- Locks a soft toy's eye from behind. The eye must hold against a 90 N pull by a child.
- The eye's stem is 5 across and has a barb standing out 0.3 all round. Measured from the back of the eye, the barb's holding face is at 4.05 and the stem's tip at 5.4.
- Cloth and a felt patch, 15 across, lie between eye and washer. Squeezed, they take 1.45.
- It is pressed on once by hand tool, from the tip, and never comes off.
- The felt must not be cut or pulled through.
- Rooms at normal humidity.
- Two eyes a toy: 40,000 a year.

It has to pass the barb one way and refuse the other. Six fingers lean toward the stem's tip at 45°. Pressing on spreads them over the barb; a pull presses on their ends and tries to flatten them, which closes them on the stem.

Their ends stand 2.6 high, which with 1.45 of cloth and felt puts them on the barb's face at 4.05. Less the slits, they bear on about 3.2 mm², so 90 N gives 28 MPa. Nylon 6 carries that and bends without cracking when pressed on; damp softens it, so the pull test is done on conditioned parts.

The fingers are 0.64 thick, parted by 1 mm slits. Under load they push the ring toward turning inside out. A rim 1.2 wide and 2.6 high stiffens it against that.

The flat face is a ring from 9 to 15 across, and reaches the felt's edge. The washer is injection moulded; the core and cavity meet in the slits, so no slide is needed.

The model, in build123d:

```python
"""Eye washer. Six fingers lean toward the stem's tip: they spread over the barb, and a pull presses on their ends and closes them on the stem. The raised rim keeps the washer from turning inside out. z = 0 is the flat face on the felt, 1.45 from the back of the eye; z runs toward the stem's tip."""

import math
from build123d import *

STEM_D = 5
BARB = 0.3
WASHER_D, WASHER_T, WASHER_H, WASHER_RIM, FINGER_ROOT_D, FINGER_RISE, FINGER_SLIT = 15, 1, 2.6, 1.2, 9, 45, 1
PLAY = 0.2


def tan(degrees):
    return math.tan(math.radians(degrees))


ON_BASE = (Align.CENTER, Align.CENTER, Align.MIN)

rim, root, bore, land = WASHER_D / 2, FINGER_ROOT_D / 2, STEM_D / 2, STEM_D / 2 + BARB
with BuildPart() as washer:
    with BuildSketch(Plane.XZ) as section:
        Polygon((root, 0), (rim, 0), (rim, WASHER_H), (rim - WASHER_RIM, WASHER_H), (rim - WASHER_RIM, WASHER_T), (land + (WASHER_H - WASHER_T) / tan(FINGER_RISE), WASHER_T),
                (land, WASHER_H), (bore, WASHER_H), (bore, (root - bore) * tan(FINGER_RISE)), align=None)
        fillet(section.vertices().sort_by_distance((rim - WASHER_RIM, WASHER_T, 0))[0], WASHER_T / 2)
    revolve(axis=Axis.Z)
    with PolarLocations(0, 3, angular_range=180):
        Box(FINGER_ROOT_D - PLAY, FINGER_SLIT, WASHER_H, align=ON_BASE, mode=Mode.SUBTRACT)

result = washer.part
```
